Where a motor's 6 mm power lead leaves its screwed-on cover, oil mist must be kept out at up to 100 °C. There is a chamber for the seal, 2.5 mm long, between a lip at the mouth and a rib behind it. In section it is an arch with a half width of 3.8 mm and its centre, where the lead runs, 3.8 mm above the cover's seat. Below, the chamber is closed by a flat rubber gasket, which stands 0.2 mm above the seat wherever the cover doesn't press on it. A ferrule behind the rib takes the pull on the lead. Quantity: 10,000 a year.

The chamber already holds the seal fore and aft, so this grommet is a plain arch-shaped slice, 2.5 mm long, with no groove or collar. It is compression moulded in nitrile, which stands oil.

The arch's radius is 3.9 mm in a 3.8 mm chamber, so sides and crown are squeezed by 0.1 mm. The foot has no extra height. The gasket below stands 0.2 mm into the chamber and presses up against it, so the two rubbers seal on each other when the screws are tightened.

A 5.8 mm bore grips the 6 mm lead. That leaves about 1 mm of rubber at the sides and crown, enough to give but too little to let the lead wander. The lead is threaded through before the cover goes on.

The part in build123d (millimetres):

```python
"""Power grommet."""

from build123d import *

GROMMET_SQUEEZE, LEAD_GRIP = 0.1, 0.2
COVER_TUNNEL_R = 3.8
POWER_D = 6
POWER_GROMMET_L = 2.5


def discs(places, diameter, z=0):
    with BuildSketch(Plane.XY.offset(z)) as sketch:
        with Locations(*places):
            Circle(diameter / 2)
    return sketch.sketch


def arch_section(radius, height, lean=0.0):
    """An arch that stands on y = 0, with its centre at that height."""
    foot = radius + lean
    with BuildSketch() as section:
        with BuildLine():
            Polyline((-radius, height), (-foot, 0), (foot, 0), (radius, height))
            ThreePointArc((radius, height), (0, height + radius), (-radius, height))
        make_face()
    return section.sketch


with BuildPart() as grommet:
    extrude(arch_section(COVER_TUNNEL_R + GROMMET_SQUEEZE, COVER_TUNNEL_R), POWER_GROMMET_L)
    extrude(discs([(0, COVER_TUNNEL_R)], POWER_D - LEAD_GRIP), POWER_GROMMET_L, mode=Mode.SUBTRACT)

result = grommet.part
```
